A folding antenna mast on an underwater vehicle's deck is raised by an electric ram. Mast and ram lie between two upright side members, 88 mm apart inside. This is one of them; both are alike.

Datum: the ram's rear pin for x (forward), the top of the aluminium foot plate for z (up).

- Ram pin, 12 mm: x 0, z 293.
- Pin of the mast's rest, 12 mm: x 140, z 348.
- Mast pivot, 16 mm: x 500, z 388.
- The foot plate runs from x 0 to 545.
- A lid rests at z 408, held by M6 screws at x -40, 240 and 440.
- A beacon beside the mast leaves 16 mm outward from the inner face.
- The ram pulls to raise the mast and pushes to lower it, with 6 kN at peak, shared by both members.
- Flooded with seawater; weight this high harms stability.
- 48 a year.

Three pins and a lid in one plane call for a flat plate. It is laser cut from 12 mm 6061-T6 and welded to the foot. The pin holes are reamed in line through both cheeks after welding, so the pins run true, and then it is painted.

The thickness comes from the lid: an M6 thread in the top edge keeps 3 mm of metal on each side, and 12 mm stays inside the beacon's 16. The pins ask for less, at 3,000 / (12 × 12) = 21 MPa.

To raise the mast, the ram pulls its own pin forward and the mast's pivot aft, so the force closes through the plate between them. That band, 135 mm deep, is left whole. Below it a window of 325 × 203 mm takes out 2 kg.

The part in build123d (millimetres):

```python
"""Mast cheek, drawn in the vehicle's coordinates: the ram's pin lies at x 9480, the top of the foot plate at z 962, and y = 0 is the middle of the plate."""

import functools
from collections import namedtuple
from build123d import *

HALF = 950
SAIL_TOP = 1370
GLUE = 0.09
MAST_X = 9980
MAST_Z = 1350
MAST = 60
RAM_X = 9480
RAM_Z = 1255
REST_X = 9620
CHEEK_X = (9410, 10015)
PIVOT_D = 16
PIN_D = 12
PAD_D = 20
LID_ROW = (9440, 9720, 9920)
PLATE = 12
THREAD = {3: (0.5, 3.4, 5.5, 2.5), 4: (0.7, 4.5, 7, 3), 5: (0.8, 5.5, 8.5, 4), 6: (1, 6.6, 10, 5), 8: (1.25, 9, 13, 6), 10: (1.5, 11, 16, 8),
          12: (1.75, 13.5, 18, 10), 16: (2, 17.5, 24, 14)}


def polygon(points):
    return Face(Wire.make_polygon(points))


def along_y(x, y, z, way=1):
    return Pos(x, y, z) * Rot(-90 * way, 0, 0)


Drilling = namedtuple("Drilling", "place d depth tap pitch tap_depth sink ream", defaults=(0, 0, 0, 0, False))
DRILLED = []  # the holes of the piece in hand


def tapped(places, m, depth, pitch=0):
    pitch = pitch or THREAD[m][0]
    return [Drilling(place, round((m - pitch) * 10) / 10, depth + 2.5 * pitch, m, pitch, depth) for place in places]


def reamed(places, d, depth):
    return [Drilling(place, d, depth, ream=True) for place in places]


@functools.cache
def drill_shape(d, depth, tap, tap_depth, sink):
    lead = 1 + d / 5
    mouth = [(sink / 2 + lead, lead), (d / 2, (d - sink) / 2)] if sink else [(tap / 2, lead), (tap / 2, -tap_depth), (d / 2, -tap_depth)] if tap else [(d / 2, lead)]
    return Solid.revolve(Plane.XZ * polygon([(0, lead), *mouth, (d / 2, -depth), (0, -depth - 0.3 * d)]), 360, Axis.Z).rotate(Axis.Z, 20)


def drill(holes, frame=Location()):
    """Cuts holes in the part that is being built; frame is where that part lies among the holes."""
    holes = [hole._replace(place=frame.inverse() * hole.place) for hole in holes]
    DRILLED.extend(holes)
    add([h.place * drill_shape(h.d, h.depth, h.tap, h.tap_depth, h.sink) for h in holes], mode=Mode.SUBTRACT)


def across_y(face, y0, y1, mode=Mode.ADD):
    """Extrudes a side view (x, z) from y0 to y1."""
    extrude(Plane.XZ.offset(-y0) * face, y1 - y0, dir=(0, 1, 0), mode=mode)


def window(y, z, radius=60):
    with BuildSketch() as opening:
        with Locations((sum(y) / 2, sum(z) / 2)):
            RectangleRounded(abs(y[1] - y[0]), abs(z[1] - z[0]), radius)
    return opening.face()


def upright_plate(side_view, t, holes=()):
    with BuildPart() as plate:
        across_y(side_view, -t / 2, t / 2)
        if holes:
            drill(holes)
    return plate.part


REST_Z = MAST_Z - MAST / 2 - PAD_D / 2

(aft, fore), foot, top = CHEEK_X, HALF + PLATE, SAIL_TOP + GLUE
outline = polygon([(aft + 110, foot), (fore, foot), (fore, top), (aft, top), (aft, RAM_Z + 55), (aft + 40, RAM_Z - 25), (aft + 110, RAM_Z - 75)])
pins = reamed([along_y(MAST_X, PLATE / 2, MAST_Z)], PIVOT_D, PLATE + 2) + reamed([along_y(RAM_X, PLATE / 2, RAM_Z), along_y(REST_X, PLATE / 2, REST_Z)], PIN_D, PLATE + 2)

result = upright_plate(outline.cut(window((aft + 190, fore - 90), (foot + 70, RAM_Z - 20))), PLATE, pins + tapped([Pos(x, 0, top) for x in LID_ROW], 6, 17))
```
